Ten times a year we need the housing that carries the driven end of a sludge auger and keeps water out of its chain case. It mounts on a 6 mm plate with a 42.3 mm hole and, round it, three countersunk holes for M5 on a 56 mm circle, one of them straight above the shaft; the plate's inner face is the datum. Inside is sludge with fibres, under up to 15 m of water, and outside is a case full of grease, which is topped up so that spent grease leaves past the seals. The shaft is 20 mm and runs in an open ball bearing 37 mm outside and 9 mm wide, behind two shaft seals 32 mm outside and 7 mm wide, with pressure lips for 5 bar. A sprocket whose middle is 18 mm outside the datum pulls with 1.5 kN in a jam, and its teeth begin 15 mm outside, the chain's plates 12.7 mm. The auger's tube, 30 mm across, ends 17.5 mm inside. The plate's lower edge is 36 mm from the shaft.

The bearing belongs as close to the sprocket as it will go, because every millimetre of overhang tilts the shaft in its seals. So a 42 mm spigot passes through the plate and ends 10 mm outside, with the bearing in its mouth. The middle of the bearing is then 12.5 mm from the chain.

Behind it a 32 mm bore, 14.5 mm long, takes both seals. All seats are turned in one set-up, so shaft, bearing and seals share an axis. The material is 304, since the inner side lies in the sludge.

A wall of 1.5 mm with a 21 mm hole closes the sludge end. It leaves 0.5 mm round the shaft, which holds fibres back and still lets spent grease out.

The flange is 68 mm across and 15 mm thick, 2.5 mm short of the auger's tube. Its three M5 holes are tapped blind from the plate's side, so no screw makes a path for water. The flange and its screws are bedded on sealant, or water would creep under the flange and through the 0.15 mm round the spigot into the case.

The part in build123d (millimetres):

```python
"""Auger seal housing."""

import math
from functools import cache
from build123d import *

B6904 = (20, 37, 9)
CASING_L = 15
SEALED_D, SEALED_PCD, AUGER_SEAL = 68, 56, (20, 32)  # the housing at the driven end, with two shaft seals to DIN 3760
SPIGOT_L = 10
AUGER_SPIGOT_D = 42
AUGER_SEAT_D = B6904[1] - 0.02
THREAD = {3: (0.5, 3.4, 5.5, 2.5), 4: (0.7, 4.5, 7, 3), 5: (0.8, 5.5, 8, 4), 6: (1, 6.6, 10, 5), 8: (1.25, 9, 13, 6), 10: (1.5, 11, 16, 8), 12: (1.75, 13.5, 18, 10)}
DOWN = (Align.CENTER, Align.CENTER, Align.MAX)


def polar(radius, angle):
    return Vector(radius * math.cos(math.radians(angle)), radius * math.sin(math.radians(angle)))


def ring_of(count, diameter, z=0, start=0):
    return [Pos(polar(diameter / 2, start + 360 * k / count)) * Pos(0, 0, z) for k in range(count)]


def outline(*points, plane=Plane.XY):
    """A sketch through points (x, y) or (x, y, corner radius)."""
    with BuildSketch(plane) as sketch:
        with BuildLine():
            Polyline(*[tuple(p)[:2] for p in points], close=True)
        make_face()
        for p in points:
            if isinstance(p, tuple) and len(p) > 2:
                fillet(sketch.vertices().sort_by_distance(p[:2])[0], p[2])
    return sketch.sketch


def section(*points):
    """Half the section of a turned piece, through points (diameter, z) or (diameter, z, chamfer)."""
    spots, line = [Vector(p[0] / 2, p[1]) for p in points], []
    for k, p in enumerate(points):
        ends = (spots[k - 1], spots[(k + 1) % len(spots)])
        line += [spots[k] + (end - spots[k]).normalized() * p[2] for end in ends] if len(p) > 2 else [spots[k]]
    return outline(*line, plane=Plane.XZ)


def drilled(d, depth):
    Cylinder(d / 2, depth, align=DOWN, mode=Mode.SUBTRACT)


def tapped(d, depth):
    """A blind thread, drilled three pitches deeper."""
    drilled(d, depth)
    drilled(round(d - THREAD[d][0] + 0.01, 1), depth + 3 * THREAD[d][0])


AUGER_SEAL_Z, SPIGOT_BEARING_Z = 1.5 - CASING_L, SPIGOT_L - B6904[2]


@cache
def make_auger_seal_housing():
    """z = 0 on the plate's inner face; z points outward, to the sprocket, and y up. A thin wall keeps fibres off the seals, whose lips face the sludge and let spent grease out."""
    shaft, seal = AUGER_SEAL
    with BuildPart() as housing:
        revolve(section((shaft + 1, -CASING_L), (SEALED_D, -CASING_L, 1), (SEALED_D, 0, 0.5), (AUGER_SPIGOT_D, 0), (AUGER_SPIGOT_D, SPIGOT_L, 0.5), (AUGER_SEAT_D, SPIGOT_L, 0.5), (AUGER_SEAT_D, SPIGOT_BEARING_Z),
                        (seal, SPIGOT_BEARING_Z, 0.5), (seal, AUGER_SEAL_Z), (shaft + 1, AUGER_SEAL_Z)), Axis.Z)
        with Locations(*ring_of(3, SEALED_PCD, start=90)):
            tapped(5, 8)
    return housing.part


result = make_auger_seal_housing()
```
